This is the fixed internal gear of a small strain wave reducer, and also its mount. Heights run from its joint with the bearing, z = 0, toward the motor.

- Meshes with a flexible gear: 200 arc teeth, module 0.175, 8° flanks, tips at 35.21 mm when round, from z = 10.3 to 16.8. A cam lifts it at two places, by about 0.125 mm at z = 10.3 and 0.18 mm at z = 16.8. Ratio 100.
- Bearing ring: 55 mm face at z = 0, spigot 42.98 mm by 4 mm with an O-ring at z = 1.6. On a 49 mm circle, eight M3 screws from 30° stand 5 mm proud, and there is a 2.6 mm dowel hole at 52.5°, 3.5 mm deep.
- Robot housing: 56 H7 bore, face at z = 8. From 0°, six 4.5 mm holes and six M4 threads alternate on a 65 mm circle.
- Motor plate: face at z = 15, centred on 38 h7 up to z = 17, with a 48 x 2 mm O-ring.
- Torque: 28 N m repeated, 54 N m momentary.
- 4,000 a year.

A ratio of 100 against 200 teeth needs 202 here. I turn the ring from tempered 42CrMo4 and broach the teeth last, so no quench distorts them. The broach needs a way out, so the bore opens to 38 mm behind the teeth, beyond their 35.65 mm roots.

The teeth run from z = 10 to 17 and cover the mating gear at both ends. Stub tips at 35.14 mm let the two gears pass on the cam's short axis.

The 43 mm pocket is 4.2 mm deep, so the spigot's end stays 0.2 mm clear and only the flat faces clamp. A tapered mouth leads the O-ring in. The flange is 73 mm across, which carries a 7 mm screw head on the 65 mm circle with 0.1 mm to spare inside the rim's 0.4 mm chamfer. The face groove is 1.5 mm deep and squeezes the 2 mm O-ring by a quarter. A shallow relief at the pilot's foot lets the motor plate lie flat.

The part in CadQuery (millimetres):

```python
"""Circular spline. The fixed gear ring, in one piece with the mounting flange."""

from math import cos, degrees, hypot, pi, radians, sin, tan
import cadquery as cq

EDGE = 0.3  # usual edge break and lead-in
SMALL_EDGE, FINE_EDGE = 0.2, 0.1
PITCH = {2: 0.4, 3: 0.5, 4: 0.7}  # ISO 261 coarse threads
RING_TEETH = 202
MODULE = 0.175
PRESSURE_ANGLE, FLANK_H = 8, 0.2 * MODULE
ADDENDUM = 0.6 * MODULE  # stubs, whose tips pass each other between the two meshes
RING_TIP_D = MODULE * RING_TEETH - 2 * ADDENDUM
DOWEL_D = 2.5
DOWEL_SEAT = 3
DOWEL_SEAT_D = DOWEL_D - 0.01  # driven in; the piece over each dowel keeps it captive
DRILL_PAST = 2.2  # pitches of drilled hole under a blind thread
REAM_PAST = 0.6  # drilled hole under a dowel
POCKET_D = 43
BODY_SCREW = 3
BODY_SCREWS = 8
BODY_PCD = 49
BODY_PHASE = 30
BODY_THREAD_DEPTH = 6.5
BODY_DOWEL_ANGLE = BODY_PHASE + 180 / BODY_SCREWS
POCKET_LEAD_L, POCKET_LEAD = 0.8, 0.4  # lead-in for the O-ring: length, depth
SPIGOT_L = 4
SPIGOT_GAP = 0.2
FLANGE_D, FLANGE_T, FLANGE_EDGE = 73, 7, 0.4
FLANGE_PCD, FLANGE_HOLES, FLANGE_HOLE, FLANGE_THREAD = 65, 6, 4.5, 4
NECK_D, NECK_L = 56, 8  # 56 h7 centres the unit in the joint's housing
PILOT_D, PILOT_H = 38, 2  # 38 h7 centres the motor plate
PILOT_RELIEF_W, PILOT_RELIEF_DEPTH = 1, 0.3
GROOVE_ID, GROOVE_OD, GROOVE_DEPTH = 47.6, 53.4, 1.5  # squeezes the motor plate's O-ring, 48 x 2, by a quarter
FACE_Z = NECK_L + FLANGE_T
SPLINE_TOP = FACE_Z + PILOT_H
CUP_ROOM_D, RING_TEETH_W = 38, 7


def polar(r, angle):
    return r * cos(radians(angle)), r * sin(radians(angle))


def circle_of(pcd, count, start=0):
    return [polar(pcd / 2, start + 360 * k / count) for k in range(count)]


def chamfered(corners):
    """(diameter, z) points of a turned outline; a third number chamfers that corner."""
    points = []
    for k, (d, z, *size) in enumerate(corners):
        if not size:
            points.append((d, z))
            continue
        for d2, z2, *_ in (corners[k - 1], corners[(k + 1) % len(corners)]):
            share = size[0] / hypot((d2 - d) / 2, z2 - z)
            points.append((d + (d2 - d) * share, z + (z2 - z) * share))
    return points


def turned(*corners):
    """Turned piece about Z, from the corners of half its section."""
    points = [(d / 2, z) for d, z in chamfered(corners)]
    return cq.Workplane("XZ").polyline(points).close().revolve(360, (0, 0, 0), (0, 1, 0))


def bored_hole(d, depth, drill=None, past=0, edge=SMALL_EDGE):
    """Cutter for a blind hole up from z = 0: countersink, full size to depth, then the drill and its point."""
    drill = drill or d
    floor = depth + past
    step = [(d, depth), (drill, depth)] if drill < d else []
    return turned((0, 0), (d + 2 * edge, 0), (d, edge), *step, (drill, floor),
                  (0, floor + drill / 2 / tan(radians(59))))


def tapped_hole(size, depth):
    return bored_hole(size, depth, size - PITCH[size], DRILL_PAST * PITCH[size], edge=FINE_EDGE)


def through_hole(d, length, edge=FINE_EDGE):
    """Cutter for a hole up from z = 0, chamfered at both mouths."""
    return turned((0, 0), (d + 2 * edge, 0), (d, edge), (d, length - edge), (d + 2 * edge, length), (0, length))


def placed(cutter, z, places):
    """Copies of a cutter at height z."""
    return (
        cq.Workplane("XY", origin=(0, 0, z))
        .pushPoints(places)
        .eachpoint(lambda loc: cutter.val().moved(loc))
    )


def tooth_outline(teeth):
    """Wire along the ring's arc teeth, before their tips are turned flat, with a gap on +X."""
    pitch_r, pitch = MODULE * teeth / 2, pi * MODULE
    half = pitch / 4
    foot = half + FLANK_H * tan(radians(PRESSURE_ANGLE))
    bulge = tan(radians(45 - PRESSURE_ANGLE / 2))  # height over half width, of an arc that is tangent to both flanks

    def point(across, rise):
        return cq.Vector(*polar(pitch_r - rise, degrees((across + pitch / 2) / pitch_r)))

    edges = []
    for k in range(teeth):
        mid = k * pitch
        gap = mid + pitch / 2
        tip_start, tip_end = point(mid - half, 0), point(mid + half, 0)
        root_start, root_end = point(mid + foot, -FLANK_H), point(mid + pitch - foot, -FLANK_H)
        edges += [
            cq.Edge.makeThreePointArc(tip_start, point(mid, half * bulge), tip_end),
            cq.Edge.makeLine(tip_end, root_start),
            cq.Edge.makeThreePointArc(root_start, point(gap, -FLANK_H - (pitch / 2 - foot) * bulge), root_end),
            cq.Edge.makeLine(root_end, point(mid + pitch - half, 0)),
        ]
    return cq.Wire.assembleEdges(edges)


FLANGE_PLAIN_AT = circle_of(FLANGE_PCD, FLANGE_HOLES)
FLANGE_TAPPED_AT = circle_of(FLANGE_PCD, FLANGE_HOLES, 180 / FLANGE_HOLES)
BODY_SCREWS_AT = circle_of(BODY_PCD, BODY_SCREWS, BODY_PHASE)
SPLINE_DOWEL_AT = polar(BODY_PCD / 2, BODY_DOWEL_ANGLE)

floor, teeth_z = SPIGOT_L + SPIGOT_GAP, SPLINE_TOP - RING_TEETH_W
spline = turned(
    (CUP_ROOM_D, floor, EDGE), (POCKET_D, floor), (POCKET_D, POCKET_LEAD_L), (POCKET_D + 2 * POCKET_LEAD, 0),
    (NECK_D, 0, EDGE), (NECK_D, NECK_L),
    (FLANGE_D, NECK_L, FLANGE_EDGE), (FLANGE_D, FACE_Z, FLANGE_EDGE), (PILOT_D, FACE_Z), (PILOT_D, SPLINE_TOP, EDGE),
    (RING_TIP_D, SPLINE_TOP, SMALL_EDGE), (RING_TIP_D, teeth_z), (CUP_ROOM_D, teeth_z - (CUP_ROOM_D - RING_TIP_D) / 2))

# O-ring groove and pilot relief in the input face
groove = turned(
    (GROOVE_ID - 2 * SMALL_EDGE, FACE_Z), (GROOVE_ID, FACE_Z - SMALL_EDGE), (GROOVE_ID, FACE_Z - GROOVE_DEPTH),
    (GROOVE_OD, FACE_Z - GROOVE_DEPTH), (GROOVE_OD, FACE_Z - SMALL_EDGE), (GROOVE_OD + 2 * SMALL_EDGE, FACE_Z))
relief = (
    cq.Workplane("XY", origin=(0, 0, FACE_Z))
    .circle(PILOT_D / 2 + PILOT_RELIEF_W)
    .circle(PILOT_D / 2)
    .extrude(-PILOT_RELIEF_DEPTH)
)
spline = spline.cut(groove).cut(relief)

# Mounting holes, plain and tapped in turn
spline = spline.cut(placed(through_hole(FLANGE_HOLE, FLANGE_T), NECK_L, FLANGE_PLAIN_AT))
spline = spline.cut(placed(through_hole(FLANGE_THREAD, FLANGE_T), NECK_L, FLANGE_TAPPED_AT))

# Body screws and dowel
spline = spline.cut(placed(tapped_hole(BODY_SCREW, BODY_THREAD_DEPTH), 0, BODY_SCREWS_AT))
spline = spline.cut(placed(bored_hole(DOWEL_SEAT_D, DOWEL_SEAT, past=REAM_PAST), 0, [SPLINE_DOWEL_AT]))

# Internal teeth
teeth = cq.Workplane("XY").add(tooth_outline(RING_TEETH)).toPending().extrude(SPLINE_TOP)
result = spline.cut(teeth)
```
